Design the main panel of a desk lid that doubles as a dining table top. Datum is the hinge line, level with the upper face; x runs toward the user. A solid hinge strip, 18 mm thick, is glued to the panel's back edge at x = 45.5. An 18 mm apron is glued underneath, its outer face flush with the panel's front edge at x = 511.5. The finished top is 1,640 mm long.

These fix to the underside: a monitor rail, with seven 4 mm wood screws at (253, 0), (268, ±222), (238, ±454) and (268, ±454), and M6 screws at (253, ±743); strut plates at (340, ±780), each with two 5 mm wood screws 15 mm either side of centre along x and a rivet tail behind it; and one M6 stay bracket screw at (87, ±774). Each strut pushes with up to 327 N. Shut, the top takes 1,000 N, borne along its back and both ends. Weight counts, since people lift it. Make 4,000 a year.

A light, stable panel is wanted, with a clean top and many fixings below. I chose 18 mm plywood, ash-edged and veneered, 466 x 1,640 mm. A 25 mm panel would weigh about 3.6 kg more.

No fixing breaks the upper face. The wood screw pilots stop at 15.5 mm and the four M6 insert holes at 14 mm, leaving 2.5 and 4 mm. Pockets 12 mm across and 2 mm deep clear the rivet tails behind the strut plates.

Seven dowels, 16 mm into the back edge, line up the hinge strip so that the joint is flush. Five more, 12 mm deep from below, locate the apron, which stiffens the front. The glued back edge stays square, while the other upper and lower edges are eased 1 mm. Routing from below, then boring the edge, makes it.

CAD program (CadQuery, mm):

```python
"""Lid."""

import cadquery as cq

LENGTH = 1640
DEPTH = 610
BOARD = 18
EASE = 1
GAP = 1
STRIP_W = 98
TRAY_L = LENGTH - 2 * BOARD
LID_D, HINGE_X = DEPTH - STRIP_W - GAP, STRIP_W + GAP / 2
LIPPING_W = 45  # the lid's solid back edge holds the hinge screws, and is mortised before it is glued on
DOWEL_D = 8
DOWEL_IN_FACE = 12
APRON_DOWEL_Y, LIPPING_DOWEL_Y, DOWEL_IN_BUTT = range(-760, 761, 380), range(-660, 661, 220), 16
INSERT_HOLE = 8.5
INSERT_DEPTH = 14
PILOT_4, PILOT_5, PILOT_DEPTH = 2.8, 3.5, 15.5
FITTING_T = 4
STUD_H = 18
STUD_POCKET = (12, 2)
OVAL_X = 340
STUD_SCREW = 15
STRUT_Y = TRAY_L / 2 - FITTING_T - STUD_H
BRACKET_W = 28
BRACKET_SCREW_X = (28, 87)
SHOULDER_L = 3
SWIVEL_H = 7.5
STAY_Y = TRAY_L / 2 - FITTING_T - SWIVEL_H
EAR_Y = STAY_Y + SHOULDER_L / 2  # inner face
BRACKET_Y = EAR_Y - FITTING_T - BRACKET_W / 2
RAIL_X = 253
RAIL_SCREWS = [(0, 0), (15, -222), (15, 222), (15, -454), (-15, -454), (15, 454), (-15, 454)]
STOP_Y = 743
SIDES = (-1, 1)
LID_INSERT_AT = [(RAIL_X, s * STOP_Y) for s in SIDES] + [(x, s * BRACKET_Y) for x in BRACKET_SCREW_X[::-1] for s in SIDES]


def holes(plane, points, d, depth):
    return plane.pushPoints(points).circle(d / 2).extrude(depth)


def lid_panel():
    """The lid's panel, lying shut with its origin on the hinge line."""
    joint_x = GAP / 2 + LIPPING_W
    joint = cq.Workplane("YZ", origin=(joint_x, 0, -BOARD / 2))
    return (
        cq.Workplane("XY", origin=(joint_x, 0, -BOARD))
        .box(LID_D - LIPPING_W, LENGTH, BOARD, centered=(False, True, False))
        .edges("|X or (>X and |Y)")
        .chamfer(EASE)
        .cut(holes(joint, [(y, 0) for y in LIPPING_DOWEL_Y], DOWEL_D, DOWEL_IN_BUTT))
    )


under_lid = cq.Workplane("XY", origin=(0, 0, -BOARD))

lid = (
    lid_panel()
    .cut(holes(under_lid, [(DEPTH - HINGE_X - BOARD / 2, y) for y in APRON_DOWEL_Y], DOWEL_D, DOWEL_IN_FACE))
    .cut(holes(under_lid, [(RAIL_X + x, y) for x, y in RAIL_SCREWS], PILOT_4, PILOT_DEPTH))
    .cut(holes(under_lid, [(OVAL_X + k * STUD_SCREW, s * STRUT_Y) for k in SIDES for s in SIDES], PILOT_5, PILOT_DEPTH))
    .cut(holes(under_lid, LID_INSERT_AT[:4], INSERT_HOLE, INSERT_DEPTH))
    .cut(holes(under_lid, [(OVAL_X, s * STRUT_Y) for s in SIDES], *STUD_POCKET))
)

result = lid
```
